On the right hip of a walking exoskeleton, one link hangs under the drive that turns the leg and holds the drive that swings it; 25 are needed a year. Taking the swing axis and the outer mounting face of its drive as datum, that drive needs a 120 H7 bore and eight M5 on a 140 mm circle, and the turning axis stands upright 150 mm behind and 19 mm inboard, its output face 28 mm below the swing axis, with a 22 mm pilot, six M6 and a 6 mm dowel on a 54 mm circle. Each step twists the link with 500 N·m about a fore-and-aft line, and it must meet two stop blocks, 12 mm wide and 27° long, 194° apart round the front of a 110 mm circle on the turning axis, 2.5° past 20° outward and 10° inward. A finger guard for these blocks is screwed on from below, 10 mm under that output face, by four M4 on a 108 mm circle round the turning axis, 38° and 55° to either side of a line 5° inboard of straight ahead.

Twist governs this link, so the neck between the two drives is close to square. It is 37 mm wide and 28 mm high at the turning drive's pad, growing to 36 mm by a keel toward the swing drive's ring. At 37 × 28 mm, 500 N·m gives about 77 MPa of shear; bending comes on top, so its fatigue life needs a test.

I mill it from a block of 7075-T6 and anodise it thinly, because a hard coat would cost the neck much of its fatigue strength. A bolted joint in the neck would sit at the worst place.

The ring is 150 mm across and 22 mm thick, but keeps the neck's full 37 mm over 64° at the root, so the twist enters it gradually. Blends of 30 mm radius join neck and pad. One M5 has to pass this thick root and is longer than the others.

The pad is 82 mm across. A 10 mm thick ear, 132° wide, reaches out from it to meet the stop blocks.

The part in CadQuery (millimetres):

```python
"""Right hip yoke, drawn as the left one and mirrored at the end.

x is the wearer's left, y points backward, z up. The origin lies on the swing axis in the wearer's middle plane;
the drive's outer mounting face is at x = 289 as drawn, and at x = -289 once mirrored.
"""

import math
import cadquery as cq

J2_X, J2_Y, J2_FACE = 270, 150, -28  # hip rotation: its axis, and the z of its output face
HIP_ROTATION = (-10, 20)
LEAD_IN = 0.5
CLEAR = {5: 5.5, 6: 6.6}
DOWEL_SLIP = 0.02

RING_T = 22
SMALL_OUTSIDE, SMALL_OUTPUT_CIRCLE = 122, (54, 6)  # circle, count of M6
FLAT_OUTSIDE, FLAT_PILOT, FLAT_LINK_CIRCLE = 150, 120, 140  # pilot in its link, H7; eight M5
OUTPUT_PILOT = 22
DOWEL_D = 6
STOP_ANGLES = (173, 367)
OVERTRAVEL = 2.5
STOP_ARC = 27  # of a block
YOKE_X = 289  # the ring's outer face
YOKE_PAD_D, YOKE_PAD_T, YOKE_GRIP, YOKE_EAR_T = 82, 28, 16, 10
YOKE_NECK_W, YOKE_BLEND, YOKE_ROOT_ANGLES = 37, 30, (-56, 8)  # the neck's full width runs on round this arc of the ring
YOKE_KEEL, YOKE_KEEL_Y, YOKE_GUSSET_Y = 8, (74, 96), 78
HIP_GUARD_CIRCLE, HIP_GUARD_SCREWS = 108, (-55, -38, 38, 55)  # angles from the middle of the yoke's ear


def polar(r, angle, centre=(0, 0)):
    return centre[0] + r * math.cos(math.radians(angle)), centre[1] + r * math.sin(math.radians(angle))


def wedge(plane, r, start, end, height):
    """A slice of a disc about the workplane's origin, counter-clockwise from start to end."""
    return (
        plane.lineTo(*polar(r, start))
        .threePointArc(polar(r, (start + end) / 2), polar(r, end))
        .close()
        .extrude(height)
    )


def blend(body, r, *points):
    """Fillets the edges whose middles lie nearest the points."""
    edges = [body.edges(cq.selectors.NearestToPointSelector(p)).val() for p in points]
    return body.newObject(edges).fillet(r)


def pad_and_neck(bottom):
    """The round pad under the rotation drive and the neck that leads to it, up to the output face."""
    height = J2_FACE - bottom
    neck = (
        cq.Workplane("XY", origin=(YOKE_X - YOKE_NECK_W / 2, (YOKE_GUSSET_Y + J2_Y) / 2, bottom))
        .rect(YOKE_NECK_W, J2_Y - YOKE_GUSSET_Y)
        .extrude(height)
    )
    return cq.Workplane("XY", origin=(*axis, bottom)).circle(YOKE_PAD_D / 2).extrude(height).union(neck)


def stop_faces():
    """The angles of the two faces with which the yoke meets its stop blocks."""
    room = STOP_ARC / 2 + OVERTRAVEL
    return STOP_ANGLES[0] + room - HIP_ROTATION[0], STOP_ANGLES[1] - room - HIP_ROTATION[1]


def make_left_hip_yoke():
    """Hangs under the rotation drive and holds the flexion drive in its ring."""
    # side view of the neck, with its keel and gusset
    side = (
        cq.Workplane("YZ", origin=(inner, 0, 0))
        .polyline([
            (0, under - YOKE_KEEL), (YOKE_KEEL_Y[0], under - YOKE_KEEL), (YOKE_KEEL_Y[1], under),
            (J2_Y, under), (J2_Y, J2_FACE), (YOKE_GUSSET_Y, J2_FACE), (YOKE_GUSSET_Y, 5),
            polar(FLAT_PILOT / 2, 35),
        ])
        .close()
        .extrude(YOKE_NECK_W)
    )
    middle = YOKE_X - YOKE_NECK_W / 2
    side = blend(side, YOKE_BLEND, (middle, YOKE_KEEL_Y[0], under - YOKE_KEEL),
                 (middle, YOKE_KEEL_Y[1], under), (middle, YOKE_GUSSET_Y, 5))
    side = blend(side, 10, (middle, YOKE_GUSSET_Y, J2_FACE))

    # ring, blended into the neck below and above
    piece = cq.Workplane("YZ", origin=(inner, 0, 0)).circle(FLAT_OUTSIDE / 2).extrude(YOKE_NECK_W).union(side)
    piece = blend(piece, 10, (middle, 39.1, under - YOKE_KEEL), (middle, 74.7, 6.4))

    # away from the neck's root the ring is thinner
    recess = cq.Workplane("YZ", origin=(inner, 0, 0))
    depth = YOKE_NECK_W - RING_T
    piece = piece.cut(recess.circle(FLAT_PILOT / 2 + 1).extrude(depth))
    piece = piece.cut(wedge(recess, FLAT_OUTSIDE, YOKE_ROOT_ANGLES[1], 360 + YOKE_ROOT_ANGLES[0], depth))

    # output pad
    z = (under + J2_FACE) / 2
    pad = blend(pad_and_neck(under), YOKE_BLEND, (inner, 113.2, z), (YOKE_X, 113.7, z))

    # ear with the stop faces
    start, end = stop_faces()
    ear_z = J2_FACE - YOKE_EAR_T
    z = J2_FACE - YOKE_EAR_T / 2
    ear = pad_and_neck(ear_z).union(
        wedge(cq.Workplane("XY", origin=(*axis, ear_z)), SMALL_OUTSIDE / 2, start, end, YOKE_EAR_T)
    )
    ear = blend(ear, 6, (*polar(YOKE_PAD_D / 2, start, axis), z), (*polar(YOKE_PAD_D / 2, end, axis), z),
                (inner, 91.7, z), (YOKE_X, 92, z))
    piece = piece.union(pad).union(ear)

    # the H7 bore for the flexion cartridge, and its screw holes; one long screw passes the root of the neck
    r = FLAT_PILOT / 2
    bore = (
        cq.Workplane("XY")
        .polyline([(YOKE_X - RING_T, 0), (YOKE_X - RING_T, r), (YOKE_X - LEAD_IN, r),
                   (YOKE_X, r + LEAD_IN), (YOKE_X, 0)])
        .close()
        .revolve(360, (0, 0), (1, 0))
    )
    screws = (
        cq.Workplane("YZ", origin=(inner, 0, 0))
        .polarArray(FLAT_LINK_CIRCLE / 2, 22.5, 360, 8)
        .circle(CLEAR[5] / 2)
        .extrude(YOKE_NECK_W)
    )
    piece = piece.cut(bore).cut(screws)

    # hip guard screws
    guard = (
        cq.Workplane("XY", origin=(*axis, ear_z))
        .pushPoints([polar(HIP_GUARD_CIRCLE / 2, (start + end) / 2 + angle) for angle in HIP_GUARD_SCREWS])
        .circle(2)
        .extrude(YOKE_EAR_T)
    )
    piece = piece.cut(guard)

    # pilot bore, dowel hole and screw holes for the output flange
    output = cq.Workplane("XY", origin=(*axis, under))
    piece = piece.cut(output.circle(OUTPUT_PILOT / 2).extrude(YOKE_PAD_T))
    piece = piece.cut(
        output.pushPoints([(0, SMALL_OUTPUT_CIRCLE[0] / 2)]).circle((DOWEL_D + DOWEL_SLIP) / 2).extrude(YOKE_PAD_T)
    )
    flange_screws = output.polarArray(SMALL_OUTPUT_CIRCLE[0] / 2, 0, 360, SMALL_OUTPUT_CIRCLE[1])
    piece = piece.cut(flange_screws.circle(CLEAR[6] / 2).extrude(YOKE_PAD_T))
    return piece.cut(flange_screws.circle(11 / 2).extrude(YOKE_PAD_T - YOKE_GRIP))


under, inner, axis = J2_FACE - YOKE_PAD_T, YOKE_X - YOKE_NECK_W, (J2_X, J2_Y)

left = make_left_hip_yoke()

result = left.mirror("YZ")
```
